The plug is the turning core of a car door lock, greased, used from −30 to +70 °C and forced with up to 1 N m. Depths are from the cap's outer face. It runs in a 13.9 mm bore from 7.7 to 24.3 mm deep, behind a counterbore 18.4 mm across. A 0.4 mm cap wraps its front, 17.4 mm across inside. The key, 7.6 × 2.5 mm with grooved faces, stops at 30.6 mm. Six wafers, 5 × 1.2 × 13.6 mm with a side arm, cross it from 9 mm at 2.1 mm pitch, sprung to alternate sides by 1.7 mm coils fitted 5.3 mm long; each may move out 1.2 mm. A 12 mm wide shutter swings on a 1 × 14 mm pin, 3.05 mm below the axis and 2.15 mm deep; a 1.75 mm coil on the pin, with one leg against the wall below it, springs it shut. Behind, a return spring needs a shaft under 9.7 mm, and a crank sleeve sits on the tail from 31.4 to 34.5 mm, held by a size 5 E-clip. Yearly need: 100,000.

Six cross slots and six spring pockets would be slow to machine, so the plug is die-cast in zinc across its axis. The two die halves draw slots and pockets; one slide from the front draws the keyway and the shutter's room. The journal, shoulders and clip groove are then turned, the journal to 13.8 mm for 0.05 mm of play on each side.

Alternating the pockets leaves about 2.1 mm between neighbours on a side. After loading, a lip 0.5 mm thick is staked over each wafer's arm, lapping it by 0.4 mm, and stops it at 1.2 mm out.

Wards in the keyway fit the key's grooves with 0.05 mm of play and centre the blade. A funnel and a sloping wall lead its point in. A cross slot behind the keyway, 2.9 mm wide, ends at 30.6 mm and stops the key.

The tail is 8 mm across with flats 5.2 mm apart to drive the sleeve. The room drains through a 2.5 mm slot in its low wall.

The model, in CadQuery:

```python
"""Plug. With stock: the casting, before its journal, shoulders and groove are turned. Once the wafers are in, a lip is staked over each one's arm."""

from math import radians, tan
import cadquery as cq

DRAFT = 0.6
OPEN_DRAFT = 2
SHUT_DRAFT = 3
BLADE_W = 7.6
BLADE_T = 2.5
TIP_Z = -30.6
CODE = (0, 2, 1, 2, 1, 3)  # this set's depths, from the shoulder to the point; each set takes the next of the code book's 871 codes
GROOVE_X = 2.9
GROOVE_W = 2
GROOVE_DEPTH = 0.5
REBATE_X = -1.9
REBATE_DEPTH = 0.3
PLUG_D = 13.8
PLUG_END = -24.4
RIM_D, RIM_Z, PLUG_HEAD_D, PLUG_HEAD_Z = 17.4, -3.2, 16, -7.7
SEAT_D, TAIL_D, TAIL_FLATS, TAIL_Z, TAIL_END, TAIL_LEAD = 9.4, 8, 5.2, -31.4, -36.8, 0.5
CLIP_GROOVE_D = 5
CLIP_T = 0.7
CLIP_Z = -34.7
KEY_PLAY, KEYWAY_END, KEYWAY_DRAFT = 0.1, -23.5, 0.15  # nearly parallel, so that the blade bears at both ends
WARD_PLAY = 0.05  # the wards centre the blade by the milled walls of its grooves, from which the code is cut
FUNNEL_L, FUNNEL_ANGLE, GUIDE_Z = 0.7, 25, -4
WAFER_T = 1.2
WAFER_W = 5
WAFER_PITCH = 2.1
WAFER_Z = -9
WAFER_PLAY = 0.075
WAFER_OUT = 1.2  # how far a wafer moves out with no key
ARM_Y = 4.6
ARM_SEAT = 1.4
ARM_TIP = 1.4
POCKET_D, POCKET_Y, POCKET_FLOOR = 1.9, 3.6, -3.9
STAKE_T, STAKE_W, STAKE_LAP = 0.5, 1.8, 0.4  # the lips that keep the wafers in the plug
WAFER_ZS = [WAFER_Z - i * WAFER_PITCH for i in range(len(CODE))]
CAP_T, CAP_R, SWAGE = 0.4, 0.8, 0.7
DIMPLE_R, DIMPLE_DEPTH, DIMPLE_Z = 1.2, 0.35, -2.2
FLAP_W = 12
FLAP_OFFSET = 1.6
FLAP_LIFT = 0.2  # only the open flap's edge lies on the key, which so always has a lever on it
FLAP_PLAY = 0.15  # the flap's heel clears the cap, so that it shuts on its free edge and can't wedge ajar
HINGE_D, HINGE_L, HINGE_Y, HINGE_Z = 1, 14, BLADE_T / 2 + FLAP_LIFT + FLAP_OFFSET, -CAP_T - FLAP_PLAY - FLAP_OFFSET
ROOM_W, ROOM_YS, ROOM_FLOOR = FLAP_W + 0.2, (-2.5, 4.4), -7.2
ROOM_DRAIN_W, ROOM_DRAIN_X, ROOM_DRAIN_Z = 2.5, 3.4, -6.7  # through the room's low wall, to the side that the spring's leg can't slide to
FIT = 0.15


def slope(length, angle=DRAFT):
    return abs(length) * tan(radians(angle))


def flared(plane, origin, width, height, length, angle=DRAFT, radius=0):
    """A rectangular prism that widens along the plane's normal."""
    grow = slope(length, angle)
    start = cq.Sketch().rect(width, height)
    end = cq.Sketch().rect(width + 2 * grow, height + 2 * grow)
    if radius:
        start = start.vertices().fillet(radius)
        end = end.vertices().fillet(radius + grow)
    return (
        cq.Workplane(plane, origin=origin)
        .placeSketch(start, end.moved(cq.Location(cq.Vector(0, 0, length))))
        .loft(ruled=True)
    )


def key_section(grow=0):
    x, y = BLADE_W / 2 + KEY_PLAY + grow, BLADE_T / 2 + KEY_PLAY + grow
    ward_x, ward_y = GROOVE_X - GROOVE_W / 2 + WARD_PLAY + grow, y - GROOVE_DEPTH
    ledge_x, ledge_y = REBATE_X - WARD_PLAY - grow, y - REBATE_DEPTH
    half = [(-x, -ledge_y), (ledge_x, -ledge_y), (ledge_x, -y), (ward_x, -y), (ward_x, -ward_y), (x, -ward_y)]
    return half + [(-u, -v) for u, v in half]


def keyway():
    """The shutter's room, whose far wall slopes into a funnel; the keyway, whose wards take the torque one way and its ledges the other; the slots for the shutter's pin; the room's drain."""
    y = BLADE_T / 2 + KEY_PLAY
    part = flared("XY", (0, sum(ROOM_YS) / 2, ROOM_FLOOR), ROOM_W, ROOM_YS[1] - ROOM_YS[0], -CAP_T - ROOM_FLOOR, radius=0.4)
    wall = (
        cq.Workplane("YZ")
        .polyline([(-y - slope(FUNNEL_L, FUNNEL_ANGLE), ROOM_FLOOR), (ROOM_YS[0] - 0.1, GUIDE_Z), (ROOM_YS[0] - 0.1, ROOM_FLOOR)])
        .close()
        .extrude(ROOM_W, both=True)
    )
    part = part.cut(wall)
    for start, taper in ((ROOM_FLOOR - FUNNEL_L, FUNNEL_ANGLE), (KEYWAY_END, KEYWAY_DRAFT)):
        length = ROOM_FLOOR - start
        part = part.union(
            cq.Workplane("XY", origin=(0, 0, start))
            .polyline(key_section())
            .close()
            .workplane(offset=length)
            .polyline(key_section(slope(length, taper)))
            .close()
            .loft(ruled=True)
        )
    pin_slots = flared("XY", (0, HINGE_Y, HINGE_Z - HINGE_D / 2), HINGE_L + 2 * FIT, HINGE_D + FIT, FLAP_PLAY + FLAP_OFFSET + HINGE_D / 2)
    # opens into the counterbore behind the cap's rim
    drain = flared("XY", (ROOM_DRAIN_X, (HINGE_Y + RIM_D / 2) / 2, ROOM_DRAIN_Z), ROOM_DRAIN_W, RIM_D / 2 - HINGE_Y,
                   -CAP_T - ROOM_DRAIN_Z, SHUT_DRAFT)
    return part.union(pin_slots).union(drain)


def wafer_places():
    """Wafers are sprung to either side in turn."""
    return [cq.Location(cq.Vector(0, 0, z), cq.Vector(0, 0, 1), 180 * (i % 2)) for i, z in enumerate(WAFER_ZS)]


def wafer_way(width, height, length):
    """A slot along x, from the origin, that widens by the draft."""
    grow = slope(length)
    return (
        cq.Workplane("XY")
        .wedge(width, length, height, -grow, -grow, width + grow, height + grow, centered=(True, False, True))
        .rotate((0, 0, 0), (0, 0, 1), -90)
    )


def spring_pocket():
    play = WAFER_PLAY - slope(POCKET_FLOOR)
    length = PLUG_D / 2 - POCKET_FLOOR
    bore = cq.Solid.makeCone(POCKET_D / 2, POCKET_D / 2 + slope(length), length,
                             cq.Vector(POCKET_FLOOR, POCKET_Y, 0), cq.Vector(1, 0, 0))
    # the way that guides the wafer's arm, flush with its slot
    way = wafer_way(WAFER_W / 2, WAFER_T + 2 * play, length).translate((POCKET_FLOOR, ARM_Y + play - WAFER_W / 4, 0))
    return way.union(bore)


def dimples():
    """Two dents key the cap to the plug, so that its slot stays over the keyway."""
    return (
        cq.Workplane("XY", origin=(0, 0, DIMPLE_Z))
        .polarArray(RIM_D / 2 + DIMPLE_R - DIMPLE_DEPTH, 0, 360, 2)
        .sphere(DIMPLE_R)
    )


stock = 0
staked = True

lean, flat, lip = stock / 2, TAIL_FLATS / 2, ARM_SEAT + ARM_TIP + WAFER_OUT
plug = (
    cq.Workplane("XZ")
    .polyline([(0, -CAP_T), (0, TAIL_END - stock), (TAIL_D / 2 + stock, TAIL_END - stock), (TAIL_D / 2 + stock, TAIL_Z - stock - lean),
               (SEAT_D / 2 + stock, TAIL_Z - stock), (SEAT_D / 2 + stock, PLUG_END - stock - lean), (PLUG_D / 2 + stock, PLUG_END - stock),
               (PLUG_D / 2 + stock, PLUG_HEAD_Z - stock - lean), (PLUG_HEAD_D / 2, PLUG_HEAD_Z - stock), (PLUG_HEAD_D / 2, RIM_Z - SWAGE),
               (RIM_D / 2, RIM_Z), (RIM_D / 2, -CAP_T)])
    .close()
    .revolve(360, (0, 0, 0), (0, 1, 0))
    .edges(">Z")
    .fillet(CAP_R)
)
if not stock:
    clip_groove = (
        cq.Workplane("XY", origin=(0, 0, CLIP_Z - CLIP_T - 0.05))
        .circle(TAIL_D)
        .circle(CLIP_GROOVE_D / 2)
        .extrude(CLIP_T + 0.05)
    )
    plug = plug.edges("<Z").chamfer(TAIL_LEAD).cut(clip_groove)

# the tail's flats and their lead-ins
flats = (
    cq.Workplane("XZ")
    .polyline([(flat, TAIL_Z), (flat, TAIL_END + TAIL_LEAD), (flat - 2 * TAIL_LEAD, TAIL_END - TAIL_LEAD), (TAIL_D, TAIL_END - TAIL_LEAD),
               (TAIL_D, TAIL_Z + slope(TAIL_D - flat, OPEN_DRAFT))])
    .close()
    .extrude(TAIL_D, both=True)
    .mirror("YZ", union=True)
)
plug = plug.cut(flats)

# this slot's end stops the key's point
tip_slot_l = KEYWAY_END + 0.5 - TIP_Z
tip_slot = flared("YZ", (0, 0, TIP_Z + tip_slot_l / 2), BLADE_T + 0.4, tip_slot_l, PLUG_D, radius=0.3).mirror("YZ", union=True)
plug = plug.cut(tip_slot)

wafer_slot = wafer_way(WAFER_W + 2 * WAFER_PLAY, WAFER_T + 2 * WAFER_PLAY, PLUG_D).mirror("YZ", union=True)
wafer_room = wafer_slot.union(spring_pocket()).val()
for place in wafer_places():
    plug = plug.cut(wafer_room.moved(place))
plug = plug.cut(keyway()).cut(dimples())

if staked:
    corner = cq.Workplane("XY", origin=(lip, ARM_Y - STAKE_LAP, 0))
    stake = corner.box(STAKE_T, 2 * STAKE_LAP, STAKE_W, centered=(False, False, True)).val()
    dent = corner.center(STAKE_T, 0).box(STAKE_W, STAKE_W, STAKE_W, centered=(False, False, True), combine=False).val()
    for place in wafer_places():
        plug = plug.union(stake.moved(place)).cut(dent.moved(place))

result = plug
```
